Please design the sliding rail that carries one side of a drone's camera. The datum is the axis of the cross tube behind the camera, and distances run forward.

The rail slides in a collar of 25.4 mm bore that reaches from −36 to +19 mm. It must move 4 mm back and 12 mm forward from its middle setting, without turning and without coming out. A hand screw then pinches it in the collar's slit rear part, from −36 to −17 mm. A fixed bush, 9.9 mm in diameter, pokes in from the inboard side at 0; up to three leads of 1.8 mm enter through it and go forward inside the rail. In front, a bracket with a 25.1 mm socket is fixed on permanently. In the middle setting its mouth is at 28.5 mm and its floor at 65.5 mm.

The camera's share is 0.5 kg at 95 mm, or 15 N at 3 g. Low mass matters. We need 200 a year.

The leads ask for a hollow rail and both sockets for 25 mm outside, so I saw it from aluminium tube with a 1 mm wall. It is 132 mm long and weighs about 26 g. Tumbling breaks the cut edges before anodising.

The only feature is a slot in one wall, 10 mm wide and 26 mm long, centred 62.5 mm from the rear end. It runs on the bush, which keys the rail against turning and stops it at 4 mm back and 12 mm forward. No other stop is needed.

The slot faces inboard, at mid-height, where vertical bending stresses the wall least. With the rail fully forward, 15 N acts 88 mm ahead of the collar. That is 1,320 N mm on a section modulus of 435 mm³, or 3 MPa. The rear end then still stands 18.5 mm out of the collar.

CAD program (CadQuery, mm):

```python
"""Side tube, the rail. It lies along x, forward from its rear end at 0, with its inboard side toward +y.

In the middle setting the cross tube's axis is at x = 66.5. The _Y figures count forward from the drone's middle.
"""

import cadquery as cq

TUBE_D, TUBE_WALL = 25, 1
ROLL_H = 25
CAGE = (50, 42, 29)
ROLL_FACE_Y = -104  # rear face of the motor that turns the cross tube
CROSS_Y = ROLL_FACE_Y + ROLL_H + CAGE[2] / 2
SIDE_Y = (-131, 1)
SIDE_TRAVEL = (-4, 12)  # how far the side tubes slide for balance
CABLE_BUSH = (8, 10, 6, 12, 1)
SIDE_L = SIDE_Y[1] - SIDE_Y[0]


def tube(length, diameter=TUBE_D):
    return (
        cq.Workplane("YZ")
        .circle(diameter / 2)
        .circle(diameter / 2 - TUBE_WALL)
        .extrude(length)
    )


def side_slot():
    """Runs on the collar's fixed bush, which keys the tube and stops it at both ends."""
    return (
        cq.Workplane("XZ")
        .center(CROSS_Y - SIDE_Y[0] - sum(SIDE_TRAVEL) / 2, 0)
        .slot2D(SIDE_TRAVEL[1] - SIDE_TRAVEL[0] + CABLE_BUSH[1], CABLE_BUSH[1])
        .extrude(-TUBE_D)
    )


result = tube(SIDE_L).cut(side_slot())
```
